Each end of a drone's elevator needs a piece that closes the skins and turns on the hinge, four to an aircraft and 200 a year. With the hinge axis as datum, the elevator has a round nose of 8.4 mm radius, 1 mm skins above and below, and its trailing edge 74 mm back; a fixed carbon pin of 3 mm runs through it. The surface swings ±25° all flight long, and air load gives each end up to about 11 N, in dust and light rain, with no chance to oil it.

The rib is a bearing as well as a former, and that settles the material. Sintered PA12 runs dry on carbon, while plywood would wear and swell in the wet. At 11 N on a 3 mm pin and 4 mm of length, the pressure is 11 / 12 = 0.9 MPa, which is low for nylon.

The bore is 3.3 mm. The play lets a long pin slide through several ribs that are never quite in line.

The outline follows the inside of both skins with 0.15 mm for adhesive. It runs from the round nose to about 61 mm behind the hinge, where the space becomes too thin for a useful edge. The section is symmetric and constant along the elevator, so one shape fits all four places.

CAD program (CadQuery, mm):

```python
"""Elevator rib."""

import cadquery as cq

GLUE = 0.15  # bond line
FOIL_ALONG = (0, 0.002, 0.25, 0.62, 1)  # poles of a section, as shares of its chord
TAIL_FOIL = (0, 0.055, 0.095, 0.05, 0)  # symmetric, 12% thick
SKIN = 1
HINGE_D = 3
TAIL_LEAD = -985
TAIL_TRAIL = -1185
ELEVATOR_Y = -1111
FLAP_RIB_T = 4
Y, Z = 0, 1  # places of the coordinates in a point of the section


def divide(poles, t):
    """The poles of a Bezier curve before and after t."""
    before, after = [], []
    while poles:
        before, after = [*before, poles[0]], [poles[-1], *after]
        poles = [tuple(p + (q - p) * t for p, q in zip(a, b)) for a, b in zip(poles, poles[1:])]
    return before, after


def point(poles, t):
    return divide(poles, t)[1][0]


def where(poles, way, value):
    """The t at which a curve reaches value along way."""
    low, high = 0.0, 1.0
    rising = poles[-1][way] > poles[0][way]
    for _ in range(30):
        middle = (low + high) / 2
        low, high = (middle, high) if (point(poles, middle)[way] < value) == rising else (low, middle)
    return low


# The hinge is the origin of the section; the trailing edge lies a chord behind it.
tail_chord = TAIL_LEAD - TAIL_TRAIL
foil = [(TAIL_LEAD - along * tail_chord, high * tail_chord) for along, high in zip(FOIL_ALONG, TAIL_FOIL)]
outer = point(foil, where(foil, Y, ELEVATOR_Y))[Z] - 0.4
chord = ELEVATOR_Y - TAIL_TRAIL
wall = SKIN + GLUE
r = outer - wall

# A round nose about the hinge, and the flank that runs from it to the trailing edge.
nose = [(r, -wall), (0.97 * r, 0.55 * r), (0.55 * r, r), (0, r)]
flank = [(0, r), (-chord / 2, 0.6 * outer - wall), (-chord, -wall)]
nose = divide(nose, where(nose, Z, 0.5))[1]
flank = divide(flank, where(flank, Z, 0.6))[0]
lower_flank, lower_nose = ([(y, -z) for y, z in reversed(poles)] for poles in (flank, nose))

result = (
    cq.Workplane("YZ")
    .moveTo(*nose[0])
    .bezier(nose)
    .bezier(flank)
    .lineTo(*lower_flank[0])
    .bezier(lower_flank)
    .bezier(lower_nose)
    .close()
    .moveTo(0, 0)
    .circle((HINGE_D + 0.3) / 2)
    .extrude(FLAP_RIB_T)
)
```
